- Closes the recess in a small camera drone's roof, over a GPS receiver and eight status lamps. The lamps must be seen when lit, and the electronics hidden.
- Datum: the recess's centre, on top of its 1.6 mm deck; x forward.
- The recess is an ellipse of 141 x 75 mm whose wall leans out 1° upward. It is open at the nose, about 49 mm ahead, where the cover meets a front panel 10.6 mm below the deck's top.
- The outside continues the airframe's given skin, about 15 mm above the deck at its highest.
- Under it: the receiver, 32 mm square and 8 mm high, at x = -31; a 13 mm high post at x = -3.
- Four slots in the deck, 6.4 x 2.2 mm, at x = -41 and 23, with outer edges at y = ±25.1 and ±29.6. Under the two rear ones a circuit board lies 4 mm below the deck's underside.
- Must stay on in flight, and come off for service without tools in the slots.
- Outdoors, in sun. 20,000 a year.

The receiver has to hear satellites through this cover and the lamps have to shine through it, so metal is out. I mould it in polycarbonate, smoked so dark that it looks black until a lamp is lit, in a polished mould. The grade must be UV-stabilised, as plain polycarbonate yellows and turns brittle in the sun.

The shape is a piece of the airframe's skin, 1.6 mm thick, cut to the recess's ellipse with a gap of 0.15 mm. At the nose it runs down to the front panel.

Screws would show on the roof, so four hooks hold it, each 6 mm wide and 1.2 mm thick at its notch. The notch takes the deck, and a barb of about 0.6 mm catches under it. The barb's upper flank slopes at 45°: a firm pull bends the hooks inward, so the cover can be prised off. The tips are bevelled to find their slots. The notches are undercut and need slides in the mould.

Above its notch each hook is about 2 mm thick. At that thickness it would leave a sink mark in the polished face of the 1.6 mm roof, so its top 1.5 mm is thinned to 1 mm, from its outer side. The notches' slides form this too; they must run outward and 35° down, as the roof falls toward its edge. The thin roots make the hooks softer: I estimate that about 1.8 N bends one inward by its barb. On their 45° flanks the four then hold some 7 N even without friction, against about 2 N of lift at 20 m/s.

The model, in CadQuery:

```python
"""Top cover, in the aircraft's own frame: x forward, z up from the ground. The brief's datum lies at (17, 0, 165.6)."""

import math
import cadquery as cq

ARM = 195
ARM_ANGLES = (45, 135, 225, 315)  # front left, rear left, rear right, front right
WALL = 1.6
DRAFT = 1
HULL_SEAM, POD_SEAM, SEAM_RUN = 155, 144.5, 96  # the seam falls from the middle to the pods' height over this much of y
ARM_ROWS = [  # u, half width, bottom, top, fullness below and above the seam
    (20, 21, 120.5, 160.5, 2.5, 2.6),
    (60, 18, 120.5, 163, 2.4, 2.6),
    (90, 16, 125, 159.5, 2.4, 2.6),
    (120, 16, 129, 156.5, 2.6, 2.5),
    (150, 17.7, 130, 155.5, 3, 2.3),
    (175, 20.5, 129.7, 156.3, 3.3, 2.3),
    (ARM, 21, 129, 156.5, 3.3, 2.3),
]
POD_REACH = 22.3
HULL_ROWS = [  # x, half width, bottom, top, fullness below and above the seam
    (-70, 43.5, 99.5, 170.5, 5.2, 3),
    (-40, 45, 99.5, 177.5, 5.2, 3.4),
    (0, 48.5, 99.5, 180, 5.2, 4.6),
    (35, 45, 99.5, 179.7, 5.5, 3.9),
    (67, 34, 99.5, 170, 7, 3.4),
]
HULL_TUCK = 6.5  # the flanks lean in by this much toward the belly
NOSE = (66.3, 100, 190, 24)  # reach; radius in plan, below the seam and above it
TAIL = (67.5, 95, 400, 18)
HULL_EDGE, ROOT_BLEND = 2, 6.5
RIB_PLACES = (0, 5, 10, 15, 20, 25, 30, 35, 40, 45, 50, 55, 60, 66, 73, 81, 90, 100, 112, 125, 138, 150, 161, 171, 179, 185)
TIP_RIBS, RIB_POINTS = 9, 41
GAP = 0.15  # between a panel and its opening
COVER_X, COVER_LONG, COVER_HALF = 17, 70.5, 37.5
DECK_Z = 164
HOOKS, HOOK_W, HOOK_T, BARB = ((-24, 25), (40, 29.5)), 6, 1.2, 0.6
HOOK_ROOT, HOOK_ROOT_HIGH = 1, 1.5  # thickness and height of a hook's root; a thicker one would leave a sink mark in the roof


def along(rows, x):
    """The sizes at x, on smooth curves through the rows."""
    x = min(max(x, rows[0][0]), rows[-1][0])
    k = min(sum(row[0] <= x for row in rows), len(rows) - 1) - 1
    before, a, b, after = rows[max(k - 1, 0)], rows[k], rows[k + 1], rows[min(k + 2, len(rows) - 1)]
    step = b[0] - a[0]
    t = (x - a[0]) / step
    lead = t * (1 - t) ** 2 * step / (b[0] - before[0]) * (k > 0)
    trail = t * t * (t - 1) * step / (after[0] - a[0]) * (k + 2 < len(rows))
    return [p + t * t * (3 - 2 * t) * (q - p) + lead * (q - o) + trail * (r - p) for o, p, q, r in zip(before[1:], a[1:], b[1:], after[1:])]


def seam(y):
    """The seam's height: two equal arcs, then level."""
    fall, y = HULL_SEAM - POD_SEAM, min(abs(y), SEAM_RUN)
    radius = (SEAM_RUN**2 + fall**2) / (4 * fall)
    sag = radius - math.sqrt(radius**2 - min(y, SEAM_RUN - y) ** 2)
    return HULL_SEAM - sag if y < SEAM_RUN / 2 else POD_SEAM + sag


def off_oval(across, up, half, high, fullness):
    return math.hypot(across, up) * (1 - 1 / (((across / half) ** fullness + (up / high) ** fullness) ** (1 / fullness) + 1e-9))


def blended(radius, distances):
    return -radius * math.log(sum(math.exp(-d / radius) for d in distances))


def off_skin(x, y, z):
    """How far a point lies outside the skin: the hull between nose and tail, blended into the four arms."""
    y, mid = abs(y), seam(y)
    rise, above = abs(z - mid), int(z > mid)
    half, bottom, top, *full = along(HULL_ROWS, x)
    high = top - mid if above else mid - bottom
    flank = off_oval(y, rise, half - (not above) * HULL_TUCK * min(rise / high, 1.2) ** 2, high, full[above])
    ends = [way * x - end[0] + y * y / 2 / end[1] + rise * rise / 2 / end[2 + above] for way, end in ((1, NOSE), (-1, TAIL))]
    distances = [blended(-HULL_EDGE, [flank, *ends])]
    for u, v in ((x + y, x - y), (x - y, x + y), (y - x, x + y), (-x - y, x - y)):
        u, v = u / math.sqrt(2), v / math.sqrt(2)
        half, bottom, top, *full = along(ARM_ROWS, u)
        past = (max(u - ARM, 0) + max(40 - u, 0)) * half / POD_REACH
        distances.append(off_oval(math.hypot(v, past), rise, half, max(top - mid if above else mid - bottom, 5), full[above]))
    return blended(ROOT_BLEND, distances)


def on_skin(start, way):
    """Where a line from inside meets the skin."""
    near, far = 0, 4
    while off_skin(*(s + far * w for s, w in zip(start, way))) < 0:
        near, far = far, far + 4
    low, high = (off_skin(*(s + t * w for s, w in zip(start, way))) for t in (near, far))
    while abs(high) > 1e-7:
        near, far, low = far, far - high * (far - near) / (high - low), high
        high = off_skin(*(s + far * w for s, w in zip(start, way)))
    return cq.Vector(*start) + cq.Vector(*way) * far


def skin_normal(p):
    steps = (cq.Vector(0.3, 0, 0), cq.Vector(0, 0.3, 0), cq.Vector(0, 0, 0.3))
    return cq.Vector(*(off_skin(*(p + e).toTuple()) - off_skin(*(p - e).toTuple()) for e in steps)).normalized()


def skin_ribs(arm_angle):
    """The sections of one quarter: pairs of ribs from keel to crest that stand in the aircraft's middle planes at the root, square to the arm further out, and fan round the pod."""
    places = [(u, 90 - 45 * (1 - min(u / 150, 1)) ** 2) for u in RIB_PLACES]
    places += [(RIB_PLACES[-1] + (ARM - RIB_PLACES[-1]) * math.sin(math.pi / 2 * k / TIP_RIBS), 90 - 90 * k / TIP_RIBS) for k in range(1, TIP_RIBS + 1)]
    turns = [math.pi * (k / (RIB_POINTS - 1) - 0.5) for k in range(RIB_POINTS)]
    sections = []
    for u, sweep in places:
        x, y = u * math.cos(math.radians(arm_angle)), u * math.sin(math.radians(arm_angle))
        start, pair = (x, y, seam(y) - 1 - 7 * max(1 - u / 90, 0) ** 2), []
        deep, high = (abs(on_skin(start, (0, 0, way)).z - start[2]) for way in (-1, 1))
        for side in (-1, 1):
            heading = math.radians(arm_angle + side * sweep)
            out = cq.Vector(math.cos(heading), math.sin(heading), 0)
            wide = (on_skin(start, out.toTuple()) - cq.Vector(*start)).Length
            rib = []
            for t in turns:
                up = math.sin(t) * math.hypot(high * math.sin(t / 2 + math.pi / 4), deep * math.cos(t / 2 + math.pi / 4))
                way = (out * (wide * math.cos(t)) + cq.Vector(0, 0, up)).normalized()
                p = on_skin(start, way.toTuple())
                rib.append((p, skin_normal(p)))
            pair.append(rib)
        sections.append(pair)
    return sections


QUARTERS = [skin_ribs(angle) for angle in ARM_ANGLES[:2]]


def skin(depth=0.0):
    """The airframe's outer body, or the body that lies so deep inside it."""
    faces = []
    steps = list(range(RIB_POINTS))
    for sections in QUARTERS:
        wires = [
            cq.Wire.assembleEdges([cq.Edge.makeSpline([p - n * depth for p, n in rib], parameters=steps) for rib in (a, b[::-1])])
            for a, b in sections
        ]
        faces += cq.Solid.makeLoft(wires).Faces()
    shell = cq.Shell.makeShell(faces + [face.mirror("XZ") for face in faces])
    return cq.Workplane(obj=cq.Solid.makeSolid(shell).fix())


def beside_seam(side, gap=0.0):
    """All that lies above (1) or below (-1) the seam."""
    reach = 200
    points = [(y, seam(y) + side * gap) for y in (SEAM_RUN * k / 4 for k in range(-4, 5))]
    edge, far = POD_SEAM + side * gap, POD_SEAM + side * 80
    return (
        cq.Workplane("YZ")
        .moveTo(*points[0])
        .threePointArc(points[1], points[2])
        .threePointArc(points[4], points[6])
        .threePointArc(points[7], points[8])
        .lineTo(reach, edge)
        .lineTo(reach, far)
        .lineTo(-reach, far)
        .lineTo(-reach, edge)
        .close()
        .extrude(reach, both=True)
    )


def cover_prism(grow, bottom, top=185):
    low, high = (grow + (z - DECK_Z) * math.tan(math.radians(DRAFT)) for z in (bottom, top))
    return (
        cq.Workplane("XY", origin=(COVER_X, 0, bottom))
        .ellipse(COVER_LONG + low, COVER_HALF + low)
        .workplane(offset=top - bottom)
        .ellipse(COVER_LONG + high, COVER_HALF + high)
        .loft(ruled=True)
    )


def cover_hooks():
    """Legs whose notch takes the deck; its lower flank slopes at 45 degrees, so the cover can be prised off."""
    hooks = []
    for x, y in HOOKS:
        inner, tip = y - HOOK_T, DECK_Z - 2.6
        outer, step = inner - 0.1 + HOOK_ROOT, on_skin((x, y, DECK_Z), (0, 0, 1)).z - WALL - HOOK_ROOT_HIGH
        y0, y1 = inner - 0.15, y + BARB + 0.2
        hook = (
            cq.Workplane(cq.Plane(origin=(x, (y0 + y1) / 2, 182), xDir=(1, 0, 0), normal=(0, 0, -1)))
            .rect(HOOK_W + 0.3, y1 - y0)
            .extrude(182 - tip, taper=DRAFT / 2)
        )
        for points in (
            [(y, DECK_Z + 0.05), (y + 2, DECK_Z - 1.95), (y + 2, DECK_Z + WALL), (y, DECK_Z + WALL)],
            [(y - 0.2, tip), (y + 2, tip), (y + 2, DECK_Z - 0.9), (y + BARB + 0.1, DECK_Z - 0.9)],
            [(outer, step), (y + 2, step - (y + 2 - outer)), (y + 2, 185), (outer, 185)],  # thins the root; the step slopes at 45 degrees to free the slide
        ):
            hook = hook.cut(cq.Workplane("YZ", origin=(x, 0, 0)).polyline(points).close().extrude(HOOK_W, both=True))
        hooks += [hook, hook.mirror("XZ")]
    return hooks


room = skin(WALL)
for hook in cover_hooks():
    room = room.cut(hook)

cover = skin().intersect(cover_prism(-GAP, 148)).intersect(beside_seam(1, GAP / 2)).cut(room)

result = cover
```
